At the top of a pipette's frame, this part clamps a detent ring, keeps a swinging finger rest from lifting off and guides the sleeve that sets the volume. In mm from the frame's top face, on one axis: the frame has an M16 x 1 thread 6.3 deep, with a lock pawl rising to 5.0 down; the ring has a 16.2 bore, into which its springy finger bends 0.7 as the rest clicks round, and is 9.7 high; the rest has a shoulder at 9.5, of 18.7 bore, under a 20.2 bore; the sleeve is 11.6 across up to 3.7 and 10.4 above, must lift 1.8 and stop, and carries a 10 x 1 O-ring on a 10.06 groove at 1.7 for light drag; and a wheel's skirt of 16.2 bore turns from 11.4 up, its hub at 17. The finger lifts the rest with 25 N, 18 from the axis, steam reaches 121 °C, and 40,000 are needed a year.

The ring must stay clamped while the rest around it turns freely, so one threaded piece does both. I mould it in PPS-GF40, which creeps little under a lasting clamp and bears the steam.

The 20 mm flange lands on the ring at 9.7 mm and leaves 0.2 mm over the rest's shoulder. A 13 mm hexagon above takes a socket spanner, and its 15 mm corners clear the wheel's skirt.

The neck's wall is 1.4 mm. Under the finger's load it sees 25/58 + 25 × 18/175 = 3 MPa.

Inside, the bore does three jobs:
- At the O-ring it is 11.83 mm, which squeezes the 1 mm cord by 11%. That is the light drag.
- A step at 5.5 mm meets the sleeve's shoulder after its 1.8 mm lift.
- Above the step, the bore guides the 10.4 mm neck with 0.08 mm a side at the top.

The gate sits on a flat of the flange, so its stub doesn't rub on the rest.

CAD program (build123d, mm):

```python
"""Bush. Its origin is on the axis at the thread's foot, 4.7 below the frame's top face.

FRAME_TOP, RING_Z, BRAKE_Z and BUSH_Z are heights from a level 95.3 below that face.
"""

from build123d import *

GATE_SINK = 0.5
RUN = 0.16
FRAME_TOP = 95.3
UNIT_D = 16
BUSH_Z, BUSH_THREAD_L, BUSH_R, BUSH_T, BUSH_HEX = 90.6, 6, 10, 1.4, 13
NECK_D = 10.4
LIFT = 1.8
BRAKE_Z = 97
RING_Z = FRAME_TOP
RING_H = 9.7


def half_section(*points):
    """A face in XZ through (radius, height) points, to revolve."""
    return Face(Wire.make_polygon([(r, 0, z) for r, z in points]))


def gate_flat(r, z, h):
    """A flat on a rim, so that the gate's vestige doesn't rub."""
    return Solid.make_box(1, 2 * r, h, Plane((r - GATE_SINK, -r, z)))


BUSH_NECK = RING_Z + RING_H - BUSH_Z

step, journal = BRAKE_Z + 2 + LIFT - BUSH_Z, (NECK_D + RUN) / 2
with BuildPart() as bush:
    revolve(half_section((0, 0), (UNIT_D / 2, 0), (UNIT_D / 2, BUSH_THREAD_L), (7.3, BUSH_THREAD_L + 0.7), (7.3, BUSH_NECK),
                         (BUSH_R, BUSH_NECK), (BUSH_R, BUSH_NECK + BUSH_T), (0, BUSH_NECK + BUSH_T)), Axis.Z)
    with BuildSketch(Plane.XY.offset(BUSH_NECK + BUSH_T)):
        RegularPolygon(BUSH_HEX / 2, 6, major_radius=False)
    extrude(amount=3)
    revolve(half_section((0, 0), (6.3, 0), (5.97, 0.8), (5.88, step), (5.35, step), (journal, BUSH_NECK + BUSH_T), (journal, 25), (0, 25)), Axis.Z, mode=Mode.SUBTRACT)
    add(gate_flat(BUSH_R, BUSH_NECK, BUSH_T), mode=Mode.SUBTRACT)

result = bush.part
```
